Each of a spray drone's two pumps needs a casing round its 42 mm impeller, to pass 20 L/min of pesticide at about 1 bar; that makes 4,000 a year. From the motor's face and axis: the motor has four M4 threads on a 50 mm square and a 53.7 mm spigot 5 mm high, whose groove (root 50.6 mm, 1 to 3.7 mm from the face) holds a 50 x 2 mm O-ring, and the impeller ends 15.3 mm out. The supply pipe's mouth faces the axis 34 mm to one side, 27 mm out from the motor, and takes a 20 mm spigot 10 mm deep with an O-ring 20 x 2 mm lying 1 to 3.7 mm in, in a counterbore 23.2 mm wide and 3.7 mm deep; the delivery hose, 12 mm in bore, leaves away from the motor.

One piece from inlet to hose tail means no joint but the two O-rings and the hose. Glass-filled polypropylene stands the chemicals and is moulded to size.

The bowl is 54 mm in bore and 16 mm deep, with a wall of about 3 mm: at 1 bar its round side bears about 1 MPa. The bore squeezes the motor's ring by 0.32 mm, 16%. That ring stands 54.6 mm across, more than the bore, so a square mouth would cut it. A lead-in of 20° over 1.3 mm opens the mouth to 54.9 mm, with rounded edges, and ends before the ring's working place: squeezed to about 2.2 mm wide and pushed by the liquid against the groove's side 1 mm in, the ring touches the bore only from about 1.7 mm in.

The inlet, at least 15 mm in bore, comes from the side into the impeller's eye at 1.9 m/s. A 23 mm collar on it backs the supply pipe's ring. The outlet leaves near the bowl's rim through a 13 mm barbed tail.

The bowl and outlet draw toward the motor; a side core forms the inlet, and two jaws the barbed tail.

CAD program (CadQuery, mm):

```python
"""Pump casing."""

import math
import cadquery as cq

SIDES = (1, -1)
DRAFT = 1
SEAL_LEAD, SEAL_LEAD_ANGLE, SEAL_EDGE_R, SEAL_DRAFT = 1.3, 20, 0.3, 0.6  # lead-in to ISO 3601-2 for the motor's 2 mm O-ring, and the draft of its bore
PUMP_X = 96
PUMP_INLET = 27
PUMP_OUTLET = -21
TEE_HALF = 62
PUMP_SCREWS = [(i * 25, j * 25) for i in SIDES for j in SIDES]
BARB_LENGTH, BARB_STEP = 14, 0.7  # hose tails are 1 larger than the hose's bore


def tan(angle):
    return math.tan(math.radians(angle))


def drafted(x, y, z0, z1, length, width, r, angle=DRAFT):
    """A rounded rectangle about (x, y) at z0, drawn in by the draft on its way to z1."""
    d = (z1 - z0) * tan(angle)
    start = cq.Sketch().rect(length, width).vertices().fillet(r)
    end = cq.Sketch().rect(length - 2 * d, width - 2 * d).vertices().fillet(r - d)
    return (
        cq.Workplane("XY", origin=(x, y, z0))
        .placeSketch(start, end.moved(cq.Location(cq.Vector(0, 0, z1 - z0))))
        .loft(ruled=True)
    )


def post(x, y, z0, z1, d, angle=DRAFT):
    """Upright round of diameter d at z0, drawn in by the angle on its way to z1."""
    height = z1 - z0
    return cq.Solid.makeCone(d / 2, d / 2 - height * tan(angle), height, cq.Vector(x, y, z0), cq.Vector(0, 0, 1))


def barbs(d, x, z):
    """A hose tail of two barbs, with its tip at z."""
    r, root, pitch = d / 2, d / 2 - BARB_STEP, BARB_LENGTH / 2 - 1.5
    teeth = [p for t in (-2 * pitch, -pitch) for p in ((root, t - 0.3), (r, t), (r, t + 0.8))]
    return (
        cq.Workplane("XZ", origin=(x, 0, z))
        .polyline([(0, -BARB_LENGTH), (root, -BARB_LENGTH), *teeth, (root, 0), (0, 0)])
        .close()
        .revolve(360, (0, 0), (0, 1))
    )


SPIGOT_D, SPIGOT_DEEP, SPIGOT_COLLAR, SPIGOT_GLAND = 20, 10, 23, (1, 3.7)  # the O-ring 20 x 2 lies between these depths in the supply pipe's mouth
BOWL_R, BOWL_DEEP, CASING_HALF, CASING_T, SPIGOT_END, OUTLET_TOP = 27, 16, 30, 5, PUMP_X - TEE_HALF + SPIGOT_DEEP, 46
SPIGOT_SHOULDER = SPIGOT_END - SPIGOT_DEEP + SPIGOT_GLAND[0]
CASING_WEB = [  # under the inlet
    (-SPIGOT_COLLAR / 2 - 0.7, 0),
    (SPIGOT_COLLAR / 2 + 0.7, 0),
    (SPIGOT_COLLAR / 2 + 0.2, PUMP_INLET),
    (-SPIGOT_COLLAR / 2 - 0.2, PUMP_INLET),
]


def make_bowl():
    """The bowl's bore, with a lead-in for an O-ring, both edges rounded."""
    throat = BOWL_R - SEAL_LEAD * tan(SEAL_DRAFT)
    mouth = throat + SEAL_LEAD * tan(SEAL_LEAD_ANGLE)
    profile = (
        cq.Sketch()
        .polygon([
            (0, -1),
            (mouth + 1, -1),
            (mouth + 1, 0),
            (mouth, 0),
            (throat, SEAL_LEAD),
            (BOWL_R - BOWL_DEEP * tan(SEAL_DRAFT), BOWL_DEEP),
            (0, BOWL_DEEP),
            (0, -1),
        ])
        .vertices(cq.selectors.BoxSelector((throat - 0.1, -0.1, -1), (mouth + 0.1, SEAL_LEAD + 0.1, 1)))
        .fillet(SEAL_EDGE_R)
    )
    return cq.Workplane("XZ").placeSketch(profile).revolve(360, (0, 0), (0, 1))


def make_pump_casing():  # z runs from the motor's face, away from the motor; x toward the supply pipe
    side = 2 * CASING_HALF + 1
    casing = (
        drafted(0, 0, 0, CASING_T, side, side, 5.5)
        .union(post(0, 0, 0, BOWL_DEEP + 3, 2 * CASING_HALF))
        .union(post(0, 0, BOWL_DEEP, PUMP_INLET + 12, 24.6))
        .union(post(PUMP_OUTLET, 0, BOWL_DEEP, OUTLET_TOP - BARB_LENGTH, 14))
        .union(barbs(13, PUMP_OUTLET, OUTLET_TOP))
    )

    collar = cq.Workplane("YZ", origin=(0, 0, PUMP_INLET)).circle(SPIGOT_COLLAR / 2).extrude(SPIGOT_SHOULDER)
    spigot = cq.Solid.makeCone(
        SPIGOT_D / 2, (SPIGOT_D - 0.3) / 2, SPIGOT_END - SPIGOT_SHOULDER,
        cq.Vector(SPIGOT_SHOULDER, 0, PUMP_INLET), cq.Vector(1, 0, 0),
    )
    web = (
        cq.Workplane("YZ").polyline(CASING_WEB).close().extrude(50)
        .intersect(cq.Workplane(obj=post(0, 0, 0, PUMP_INLET, 2 * CASING_HALF - 1)))
    )
    casing = casing.union(collar).union(spigot).union(web)

    # The bowl with its lead-in, eye and outlet, and the inlet that meets the eye
    inlet = cq.Solid.makeCone(8, 7.5, SPIGOT_END, cq.Vector(SPIGOT_END, 0, PUMP_INLET), cq.Vector(-1, 0, 0))
    casing = (
        casing.cut(make_bowl())
        .cut(post(0, 0, BOWL_DEEP, PUMP_INLET + 8.5, 17.5))
        .cut(post(PUMP_OUTLET, 0, BOWL_DEEP, OUTLET_TOP, 9.4, 0.6))
        .cut(inlet)
    )
    for j in SIDES:
        casing = casing.cut(drafted(15.6, j * 7.25, BOWL_DEEP, BOWL_DEEP + 3, 19.2, 3.5, 1))
    for x, y in PUMP_SCREWS:
        casing = casing.cut(post(x, y, 0, CASING_T, 4.5, 0.6))
    return casing


result = make_pump_casing()
```
